Under the deck of a centrifuge, a bracket carries the lid lock: a solenoid with a 6 mm vertical bolt, and the switch that senses the bolt. The datum is the bolt's axis at the plane on which a 20 mm wide catch slides (mm, x right, y back, z up). Two posts for 2.9 mm screws end at z 0, at x 42 and 66, y 0; the solenoid's rear face is at y 8, its top at z -18 and its M3 holes at x -6, z -40 and x 6, z -26; the switch's rear face is also at y 8, with M3 holes at x 9.9, z -72.2 and x 32.1, z -61.9. Forcing the locked button drives the catch against the bolt with 100 N toward -x, at z 0 to 2; the housing's wall stands at x -11.8. 3,000 a year.

All the mounting faces lie in two planes at right angles, so one laser-cut blank of 1.5 mm galvanised steel with a single bend does the job and needs no tool of its own.

The flat part is screwed against the posts with its top at z 0, where it also serves as a track for the catch. The bolt rises through a slot in it that is 6.4 mm wide along the push. After 0.2 mm the bolt leans on the slot's edge, directly below the catch: 100 / (6 x 1.5) = 11 MPa. Without that edge the push would act on the solenoid with a lever of 19 mm, or 1.9 N m.

The leg hangs down at y 8 and carries both bought units on its front face through 3.4 mm holes. It narrows from 83.5 mm at the top to 49.5 mm at its lower end.

The part in FreeCAD (millimetres):

```python
"""Latch bracket, in the centrifuge's coordinates: the brief's datum lies at (BOLT_X, LATCH_Y, CATCH_LOW) = (-114, -109, 168)."""

import FreeCAD as App
import Part
from FreeCAD import Vector

LATCH_Z = 169
LATCH_Y = -109
BRACKET_SCREWS = (-72, -48)
BOLT_X = -114
BOLT_D = 6
CATCH_T = 2
CATCH_W = 20
CATCH_LOW = LATCH_Z - CATCH_T / 2
SOLENOID_T = 16
SOLENOID_Z = 135
SWITCH_X = BOLT_X + 21
SWITCH_Z = 101
BRACKET_T, BRACKET_X, LEG_Y = 1.5, (BOLT_X - 10.5, BRACKET_SCREWS[1] + 7), LATCH_Y + SOLENOID_T / 2
SWITCH_SCREWS = [(SWITCH_X + k * 11.1, SWITCH_Z + k * 5.15) for k in (-1, 1)]  # miniature switch: holes 22.2 x 10.3
SOLENOID_SCREWS = [(BOLT_X + k * 6, SOLENOID_Z + k * 7) for k in (-1, 1)]

(left, right), t, bend, low = BRACKET_X, BRACKET_T, CATCH_LOW - 2 * BRACKET_T, SWITCH_Z - 11

front = LATCH_Y - CATCH_W / 2
plate = Part.makeBox(right - left, LEG_Y - t - front, t, Vector(left, front, CATCH_LOW - t))
back = max(plate.Faces, key=lambda f: f.CenterOfMass.y)
corner = back.revolve(Vector(0, LEG_Y - t, bend), Vector(-1, 0, 0), 90)

outline = [(left, low), (SWITCH_X + 18, low), (right, bend - 12), (right, bend), (left, bend), (left, low)]
leg = Part.Face(Part.makePolygon([Vector(x, LEG_Y, z) for x, z in outline])).extrude(Vector(0, t, 0))

holes = [Part.makeCylinder(1.7, t, Vector(x, LATCH_Y, CATCH_LOW - t)) for x in BRACKET_SCREWS]
holes += [Part.makeCylinder(1.7, t, Vector(x, LEG_Y, z), Vector(0, 1, 0)) for x, z in SOLENOID_SCREWS + SWITCH_SCREWS]

# backs the bolt against a push on the button
r = (BOLT_D + 0.4) / 2
h = (BOLT_D + 1) / 2 - r
a, b, c, d, e, f = [
    Vector(BOLT_X + x, LATCH_Y + y, CATCH_LOW - t)
    for x, y in ((r, -h), (r, h), (0, h + r), (-r, h), (-r, -h), (0, -h - r))
]
slot = Part.Wire([
    Part.LineSegment(a, b).toShape(),
    Part.Arc(b, c, d).toShape(),
    Part.LineSegment(d, e).toShape(),
    Part.Arc(e, f, a).toShape(),
])
holes.append(Part.Face(slot).extrude(Vector(0, 0, t)))

result = plate.multiFuse([corner, leg]).removeSplitter().cut(holes)
Part.show(result)
```
